On each side of a hand exoskeleton, a slotted arm is set fore and aft over 12 mm and then held by this screw, which a therapist turns with bare fingers. From the fixed ear's outer face, the arm with its raised rim is 3.4 mm thick, and its slot is 4.2 mm wide in a rim 9 mm wide; in the ear itself, starting at that face, is an M3 threaded insert 4 mm long with 2.2 mm of free depth behind it. Separate rods carry the upward load on the arm, so the screw only has to stop it from sliding. The set is wiped with disinfectant, and 200 are needed a year.

Bare fingers need a head they can grip, and an ordinary M3 head is too small. This one is 7 mm across and 3 mm high, knurled, and turned from stainless 303 together with its thread in one set-up. Stainless steel stands the disinfectant. A smooth cylinder of this size would slip in bare fingers, so the knurl is part of the model: straight, 44 grooves at 0.5 mm pitch and 0.2 mm deep, 7 mm across when finished.

The 7 mm head covers the 4.2 mm slot with 1.4 mm of bearing on each side, 1.2 mm at the knurl's grooves, and stays within the 9 mm rim.

Below the head the screw is 7.5 mm long. The arm takes 3.4 mm of that, and 4.1 mm reaches into the ear, so nearly the whole insert is used and the tip stays clear of the bottom. A relief 1.5 mm long and 2.2 mm thick next to the head gives the thread its run-out. It lies within the arm's thickness, so no engagement is lost.

The model, in build123d:

```python
"""Bridge screw."""

from build123d import *

THUMB_NUT_D, THUMB_NUT_H, BRIDGE_SCREW_L = 7, 3, 7.5
KNURL_GROOVES, KNURL_DEPTH = 44, 0.2  # straight knurl of 0.5 pitch


def outline(plane, corners, grow=0):
    """A closed sketch through corners (a, b) or (a, b, radius)."""
    with BuildSketch(plane) as sketch:
        Polygon(*[c[:2] for c in corners], align=None)
        for a, b, *radius in corners:
            if radius:
                fillet(vertices().sort_by_distance((a, b, 0))[0], radius[0])
        if grow:
            offset(amount=grow, kind=Kind.INTERSECTION)
    return sketch.sketch


def section(profile):
    """The half section of a round piece from (radius, z), closed along its axis."""
    return outline(Plane.XZ, [(0, profile[0][1]), *profile, (0, profile[-1][1])])


def thumb_screw_profile(d, length, head_d, head_h):
    """Thread, relief and head of a hand screw as (radius, z), before the knurl and with the thread left smooth; the head bears at z = 0."""
    relief = 0.36 * d
    return [(d / 2 - 0.4, -length), (d / 2, 0.4 - length), (d / 2, -1.5), (relief, -1.5), (relief, 0), (head_d / 2, 0), (head_d / 2, head_h - 0.6), (head_d / 2 - 0.6, head_h)]


BRIDGE_SCREW_PROFILE = thumb_screw_profile(3, BRIDGE_SCREW_L, THUMB_NUT_D, THUMB_NUT_H)

with BuildPart() as screw:
    revolve(section(BRIDGE_SCREW_PROFILE), Axis.Z)
    # The knurl's 90 degree grooves, each cut by the corner of a square
    with BuildSketch():
        with PolarLocations(THUMB_NUT_D / 2, KNURL_GROOVES):
            RegularPolygon(KNURL_DEPTH, 4)
    extrude(amount=THUMB_NUT_H, mode=Mode.SUBTRACT)

result = screw.part
```
